This is the body of an air gripper; heights count from the finger plane. Two jaws, heads 26.72 x 11.92 mm centred at 15 mm, necks 17.8 mm, slide 10 mm along the length; each brings 2,430 N or 104 Nm. Above, an oval piston for a 49 x 40 mm bore strokes 14 mm at 6.5 bar, its skirt down to 26.2 mm and its seal to 28.1 mm. Its 11.95 mm rod carries a wedge, 38.65 x 14 mm, up to 22.7 mm. A cover seats at 49.5 mm.

The 120 x 50 mm adapter plate at 55 mm has M6 bolts on 66 x 38 mm, two diagonal 10 mm sleeves and air holes 66 mm apart. Air comes through the plate, with the front's G1/8 ports plugged, or by G1/8 hoses at the front, with the M5 base ports plugged. A plugged M5 port in the front lets purge air into the guide. M5 screws from the jaw face can hold the body too, or two M6 ones across it, 66 mm apart at 30 mm, with 10 mm sleeves in the back. A 33.2 x 45.8 x 0.46 mm cover plate lies over the wedge in the jaw face, on M3 screws 23 x 37 mm apart. Switches: 4 mm magnetic ones in the front wall, 8 mm inductive ones over the jaws, in brackets held to the end walls by two M3 screws each. Dusty, 5 to 90 °C; 1,500 a year, under 0.5 kg.

Guide, cylinder and mounting have to stay true to each other, so I make them one block, milled from 7075-T6 bar. Steel would break the mass limit. Hard anodising lets the jaws run directly on the aluminium.

The T-slot's head is 26.8 x 12 mm, 0.04 mm clear of the jaw's head on each side before coating, and its neck is 18.4 mm wide. Its lips are chamfered 0.7 mm to clear the fillet at the jaw's neck.

The oval bore leaves 5 mm of wall at the front. The 4.3 mm switch grooves cut that to about 1.5 mm. The floor lies at 25.7 mm, 0.5 mm under the skirt, and carries a collar that guides the rod and holds its O-ring. The closing air enters through an undercut 2.2 mm high, which ends 0.2 mm below the seal's lowest place.

The feet beside the cover carry the plate. They swell round the two sleeve seats with different radii, so the cover fits one way only.

The model, in build123d:

```python
"""Housing."""

from math import cos, hypot, radians, sin, tan
from build123d import *

SIDES = (1, -1)
LEAD_IN = 0.4
DRILL_POINT = 140
PITCH = {2: 0.4, 2.5: 0.45, 3: 0.5, 4: 0.7, 5: 0.8, 6: 1}


def four(x, y):
    return [(x, y), (-x, y), (-x, -y), (x, -y)]


LENGTH, WIDTH, HEIGHT = 120, 50, 55
FACE_Z, SHOULDER_Z, SEAT_Z = 1.2, 31, 49.5
BLOCK_LENGTH, RECESS_LENGTH = 81, 55
SHOULDER_FILLET = 0.76
CORNER_X, CORNER_Y = 3, 1.7
BEVEL_MID, BEVEL_END, BEVEL_FLAT = 0.3, 2.3, 30
BEVEL_STATIONS = [(-LENGTH / 2, BEVEL_END), (-BEVEL_FLAT / 2, BEVEL_MID), (BEVEL_FLAT / 2, BEVEL_MID), (LENGTH / 2, BEVEL_END)]
SCALLOP_WIDTH, SCALLOP_DEPTH = 20, 1.5
SCALLOP_R = SCALLOP_WIDTH ** 2 / (8 * SCALLOP_DEPTH) + SCALLOP_DEPTH / 2
LABEL_AT, LABEL_LENGTH, LABEL_WIDTH = (-30, 12.9), 43.2, 11.2
LABEL_THICK, LABEL_GAP = 0.25, 0.25
SLOT_WIDTH, NECK_WIDTH = 26.8, 18.4
LIP_Z, ROOF_Z, LIP_CHAMFER = 9, 21, 0.7
RELIEF_WIDTH, RELIEF_DEPTH = 13, 0.2
MOUNT_X, MOUNT_Y = 33, 19
MOUNT_HOLES = four(MOUNT_X, MOUNT_Y)
MOUNT_CBORE, MOUNT_CBORE_Z = 9, 36.3
MOUNT_THREAD, MOUNT_CORE, MOUNT_TAP_DEPTH = 6, 5.1, 14  # the core lets an M5 screw pass
SLEEVE_D, SLEEVE_DEPTH = 10, 3
SLEEVE_HOLES = [(s * MOUNT_X, -s * MOUNT_Y) for s in SIDES]
BOSS_RADII, BOSS_BLEND = (6.5, 8), 4.2
CROSS_HOLES = [(s * MOUNT_X, 30) for s in SIDES]
CROSS_CBORE = 11
CROSS_D, CROSS_CBORE_DEPTH = 6.6, 25
POCKET_LENGTH, POCKET_WIDTH, POCKET_R, POCKET_Z = 45, 14.8, 4.2, 23
ROD_BORE = 12
OVAL_X, BORE_R, FLOOR_Z = 4.5, 20, 25.7  # the wall is polished to Ra 0.4 for the quad ring
SEAL_LEAD, SEAL_LEAD_ANGLE = 0.8, 30
COLLAR_D, COLLAR_Z = 16.6, 30
ROD_GROOVE_D, ROD_GROOVE_WIDTH, ROD_GROOVE_Z = 14.4, 2, 27.5  # for an O-ring 12 x 1.5
COVER_SCREWS = four(16.8, 20.2)
COVER_THREAD = 4
COVER_TAP_DEPTH = 9.5
PORT_X, PORT_Z = 24.5, 40
PORTS = [(s * PORT_X, PORT_Z) for s in SIDES]
PORT_THREAD = 9.728
PORT_CORE = 8.8
PORT_TAP_DEPTH, PORT_DEPTH = 9.8, 11.2
PURGE_AT, PURGE_THREAD = (0, 5), 5
PURGE_TAP_DEPTH = 6.5
AIR_D = 3
TRANSFER_X, TRANSFER_Y = 23.4, -15
TRANSFERS = [(s * TRANSFER_X, TRANSFER_Y) for s in SIDES]
TRANSFER_DEPTHS = (23.2, 10)  # the right one to the cylinder floor, the left one to its front port
TRANSFER_SEAT_D, TRANSFER_SEAT_DEPTH = 6.4, 1.2  # for an O-ring 3 x 1.5
TRANSFER_R = hypot(TRANSFER_X - OVAL_X, TRANSFER_Y)
GALLERY_D, GALLERY_HEIGHT, GALLERY_R = 15, 2.2, 16.8
BASE_PORT_X, BASE_PORT_DEPTH, BASE_THREAD, BASE_TAP_DEPTH = 33, 16.8, 5, 8
BASE_PORTS = [(s * BASE_PORT_X, 0) for s in SIDES]
BASE_SEAT_D, BASE_SEAT_DEPTH = 8, 1.2  # for an O-ring 5 x 1.5
LINK_ANGLE, LINK_LENGTH = 23, 16
PLATE_LENGTH, PLATE_WIDTH, PLATE_R, PLATE_GAP = 33.2, 45.8, 5, 0.3
PLATE_THICK = 0.46
PLATE_SCREWS, PLATE_THREAD = four(11.5, 18.5), 3
DIMPLE_D = 6.5
DIMPLE_BACK_D = DIMPLE_D + 2 * PLATE_THICK * tan(radians(45 / 2))
PLATE_TAP_DEPTH = 7
C_SLOT_D, C_SLOT_Y, C_SLOT_END_Z = 4.3, -23.7, 9.3
C_SLOT_END_D, C_SLOT_END_DEPTH, C_SLOT_END_R = 3.4, 3.4, 1.6  # the slot's round end has no undercut
C_SLOTS = [(s * 3, C_SLOT_Y) for s in SIDES]
BRACKET_THICK = 13.5
BRACKET_Z = 39.8
SENSOR_X = BLOCK_LENGTH / 2 - SCALLOP_DEPTH + BRACKET_THICK / 2
SENSORS = [(s * SENSOR_X, 0) for s in SIDES]
SENSOR_HOLE = 8.5
SENSOR_STOP_Z, SENSOR_WINDOW = 21.6, 6.6  # the rim of the switch's barrel stops on a ledge above the slot's roof
BRACKET_SCREW_Y, BRACKET_SCREW_PITCH = 6.5, 7.5
BRACKET_FIXINGS = [(BRACKET_SCREW_Y, s * BRACKET_SCREW_PITCH / 2) for s in SIDES]
BRACKET_THREAD = 3
BRACKET_TAP_DEPTH = 8.5  # from the end wall
UP = (Align.CENTER, Align.CENTER, Align.MIN)
DOWN = (Align.CENTER, Align.CENTER, Align.MAX)
FRONT = Plane.XZ.offset(WIDTH / 2)
BACK = Plane((0, WIDTH / 2, 0), x_dir=(-1, 0, 0), z_dir=(0, 1, 0))


def level(z):
    return Plane.XY.offset(z)


def underside(z):
    return Plane((0, 0, z), x_dir=(1, 0, 0), z_dir=(0, 0, -1))


def toward_transfer(side, r):
    """The point at r from the centre of the bore's round end, on the way to that side's transfer hole."""
    share = r / TRANSFER_R
    return side * (OVAL_X + (TRANSFER_X - OVAL_X) * share), TRANSFER_Y * share


def link_drilling(side):
    """Start and direction of the drilling from the bottom of a front port to its base port."""
    way = Vector(side * sin(radians(LINK_ANGLE)), cos(radians(LINK_ANGLE)), 0)
    return Vector(side * BASE_PORT_X, 0, PORT_Z) - way * LINK_LENGTH, way


def point_length(d):
    return d / 2 / tan(radians(DRILL_POINT / 2))


def core_d(thread):
    return thread - PITCH[thread]


def core_depth(thread, tap_depth):
    return tap_depth + 2 * PITCH[thread]


def bore(plane, spots, d, depth):
    """Flat-bottomed holes into a face."""
    with Locations(plane), Locations(*spots):
        Cylinder(d / 2, depth, align=DOWN, mode=Mode.SUBTRACT)


def countersink(plane, spots, d, depth=None):
    with Locations(plane), Locations(*spots):
        Cone(0, d / 2, depth or d / 2, align=DOWN, mode=Mode.SUBTRACT)


def drill(plane, spots, d, depth):
    """Blind holes that end in the drill's point."""
    bore(plane, spots, d, depth)
    countersink(plane.offset(-depth), spots, d, point_length(d))


def tap(plane, spots, thread, depth):
    drill(plane, spots, core_d(thread), core_depth(thread, depth))
    bore(plane, spots, thread, depth)


def sleeve_seat(plane, spots):
    bore(plane, spots, SLEEVE_D, SLEEVE_DEPTH)
    countersink(plane, spots, SLEEVE_D + 2 * LEAD_IN)


def oval(z, r, inner=None):
    with BuildSketch(level(z)) as outline:
        SlotCenterToCenter(2 * OVAL_X, 2 * r)
        if inner:
            SlotCenterToCenter(2 * OVAL_X, 2 * inner, mode=Mode.SUBTRACT)
    return outline.sketch


def recess_outline(z, gap, width):
    """The room between the housing's feet and their bosses, less a gap."""
    with BuildSketch(level(z)) as outline:
        Rectangle(RECESS_LENGTH - 2 * gap, 2 * WIDTH)
        for spot, r in zip(SLEEVE_HOLES, BOSS_RADII):
            with Locations(spot):
                Circle(r + gap, mode=Mode.SUBTRACT)
        fillet([v for v in outline.vertices() if abs(v.Y) < WIDTH - 1 and abs(v.X) > RECESS_LENGTH / 2 - gap - 0.01], BOSS_BLEND - gap)
        Rectangle(LENGTH, width, mode=Mode.INTERSECT)
    return outline.sketch


with BuildPart() as housing:
    # Guide block with bevelled corners, and the cylinder block with a scallop in each end wall
    with BuildSketch(level(FACE_Z)):
        x, y = LENGTH / 2, WIDTH / 2
        end = [(x - CORNER_X, -y), (x, CORNER_Y - y), (x, y - CORNER_Y), (x - CORNER_X, y)]
        Polygon(*end, *[(-u, -v) for u, v in end], align=None)
    extrude(amount=SHOULDER_Z - FACE_Z)
    with BuildSketch(level(SHOULDER_Z)):
        Rectangle(BLOCK_LENGTH, WIDTH)
        with Locations(*[(s * (BLOCK_LENGTH / 2 - SCALLOP_DEPTH + SCALLOP_R), 0) for s in SIDES]):
            Circle(SCALLOP_R, mode=Mode.SUBTRACT)
    extrude(amount=HEIGHT - SHOULDER_Z)
    shoulder = housing.edges().filter_by_position(Axis.Z, SHOULDER_Z - 0.01, SHOULDER_Z + 0.01)
    fillet([e for e in shoulder if abs(e.center().X) < BLOCK_LENGTH / 2 + 0.01], SHOULDER_FILLET)
    extrude(recess_outline(SEAT_Z, 0, WIDTH), HEIGHT - SEAT_Z, mode=Mode.SUBTRACT)

    # The chamfers on the jaw face's long edges widen toward the ends
    for s in SIDES:
        for x, size in BEVEL_STATIONS:
            with BuildSketch(Plane.YZ.offset(x)):
                with Locations((s * (WIDTH / 2 + BEVEL_END - size), FACE_Z - 1)):
                    RegularPolygon(BEVEL_END + 1, 4)
        loft(ruled=True, mode=Mode.SUBTRACT)

    # T-slot, with the pocket for the wedge's head and the recess for the cover plate
    with BuildSketch(Plane.YZ):
        half = [(NECK_WIDTH / 2, 0), (NECK_WIDTH / 2, LIP_Z - LIP_CHAMFER), (NECK_WIDTH / 2 + LIP_CHAMFER, LIP_Z),
                (SLOT_WIDTH / 2, LIP_Z), (SLOT_WIDTH / 2, ROOF_Z), (RELIEF_WIDTH / 2, ROOF_Z),
                (RELIEF_WIDTH / 2, ROOF_Z + RELIEF_DEPTH)]
        Polygon(*half, *[(-y, z) for y, z in reversed(half)], align=None)
    extrude(amount=LENGTH / 2, both=True, mode=Mode.SUBTRACT)
    with BuildSketch(level(ROOF_Z)):
        RectangleRounded(POCKET_LENGTH, POCKET_WIDTH, POCKET_R)
    extrude(amount=POCKET_Z - ROOF_Z, mode=Mode.SUBTRACT)
    with BuildSketch(level(FACE_Z)):
        RectangleRounded(PLATE_LENGTH + 2 * PLATE_GAP, PLATE_WIDTH + 2 * PLATE_GAP, PLATE_R + PLATE_GAP)
    extrude(amount=PLATE_THICK, mode=Mode.SUBTRACT)
    tap(underside(FACE_Z + PLATE_THICK), PLATE_SCREWS, PLATE_THREAD, PLATE_TAP_DEPTH)
    countersink(underside(FACE_Z + PLATE_THICK), PLATE_SCREWS, DIMPLE_BACK_D)

    # Oval cylinder with its rod collar
    extrude(oval(FLOOR_Z, BORE_R), SEAT_Z - FLOOR_Z, mode=Mode.SUBTRACT)
    extrude(oval(SEAT_Z - SEAL_LEAD, BORE_R), SEAL_LEAD, taper=-SEAL_LEAD_ANGLE, mode=Mode.SUBTRACT)
    with Locations(level(FLOOR_Z)):
        Cylinder(COLLAR_D / 2, COLLAR_Z - FLOOR_Z, align=UP)
    bore(level(COLLAR_Z), [(0, 0)], ROD_BORE, COLLAR_Z - POCKET_Z)
    countersink(underside(POCKET_Z), [(0, 0)], ROD_BORE + 2 * LEAD_IN)
    with Locations(level(ROD_GROOVE_Z)):
        Cylinder(ROD_GROOVE_D / 2, ROD_GROOVE_WIDTH, mode=Mode.SUBTRACT)
    tap(level(SEAT_Z), COVER_SCREWS, COVER_THREAD, COVER_TAP_DEPTH)

    # Mounting holes, along the piston's axis and across
    bore(underside(FACE_Z), MOUNT_HOLES, MOUNT_CBORE, MOUNT_CBORE_Z - FACE_Z)
    bore(level(HEIGHT), MOUNT_HOLES, MOUNT_CORE, HEIGHT - MOUNT_CBORE_Z)
    bore(level(HEIGHT), MOUNT_HOLES, MOUNT_THREAD, MOUNT_TAP_DEPTH)
    sleeve_seat(level(HEIGHT), SLEEVE_HOLES)
    bore(FRONT, CROSS_HOLES, CROSS_CBORE, CROSS_CBORE_DEPTH)
    bore(FRONT, CROSS_HOLES, CROSS_D, WIDTH)
    sleeve_seat(BACK, CROSS_HOLES)

    # Front ports and purge port
    drill(FRONT, PORTS, PORT_CORE, PORT_DEPTH)
    bore(FRONT, PORTS, PORT_THREAD, PORT_TAP_DEPTH)
    bore(FRONT, [PURGE_AT], core_d(PURGE_THREAD), WIDTH / 2)
    bore(FRONT, [PURGE_AT], PURGE_THREAD, PURGE_TAP_DEPTH)

    # Air passages from the base ports to the front ports, and on to both sides of the piston
    drill(level(HEIGHT), BASE_PORTS, core_d(BASE_THREAD), BASE_PORT_DEPTH)
    bore(level(HEIGHT), BASE_PORTS, BASE_THREAD, BASE_TAP_DEPTH)
    bore(level(HEIGHT), BASE_PORTS, BASE_SEAT_D, BASE_SEAT_DEPTH)
    for side, spot, depth in zip(SIDES, TRANSFERS, TRANSFER_DEPTHS):
        start, way = link_drilling(side)
        drill(Plane(start - way, z_dir=-way), [(0, 0)], AIR_D, LINK_LENGTH + 1)
        drill(level(SEAT_Z), [spot], AIR_D, depth)
    bore(level(SEAT_Z), TRANSFERS, TRANSFER_SEAT_D, TRANSFER_SEAT_DEPTH)
    bore(level(FLOOR_Z + GALLERY_HEIGHT), [toward_transfer(1, GALLERY_R)], GALLERY_D, GALLERY_HEIGHT)

    # Switch slots, switch holes, bracket threads and the label's recess
    drill(level(SEAT_Z), C_SLOTS, C_SLOT_D, SEAT_Z - C_SLOT_END_Z)
    with BuildPart(FRONT, mode=Mode.SUBTRACT) as slot_ends:
        with Locations(*[(x, C_SLOT_END_Z) for x, _ in C_SLOTS]):
            Cylinder(C_SLOT_END_D / 2, C_SLOT_END_DEPTH, align=DOWN)
        fillet(slot_ends.edges().group_by(Axis.Y)[-1], C_SLOT_END_R)
    bore(level(SHOULDER_Z), SENSORS, SENSOR_HOLE, SHOULDER_Z - SENSOR_STOP_Z)
    bore(level(SHOULDER_Z), SENSORS, SENSOR_WINDOW, SHOULDER_Z - ROOF_Z)
    for s in SIDES:
        wall = Plane((s * BLOCK_LENGTH / 2, 0, BRACKET_Z), x_dir=(0, 1, 0), z_dir=(s, 0, 0))
        tap(wall, BRACKET_FIXINGS, BRACKET_THREAD, BRACKET_TAP_DEPTH)
    with BuildSketch(FRONT), Locations(LABEL_AT):
        SlotOverall(LABEL_LENGTH + 2 * LABEL_GAP, LABEL_WIDTH + 2 * LABEL_GAP)
    extrude(amount=-LABEL_THICK, mode=Mode.SUBTRACT)

result = housing.part
```
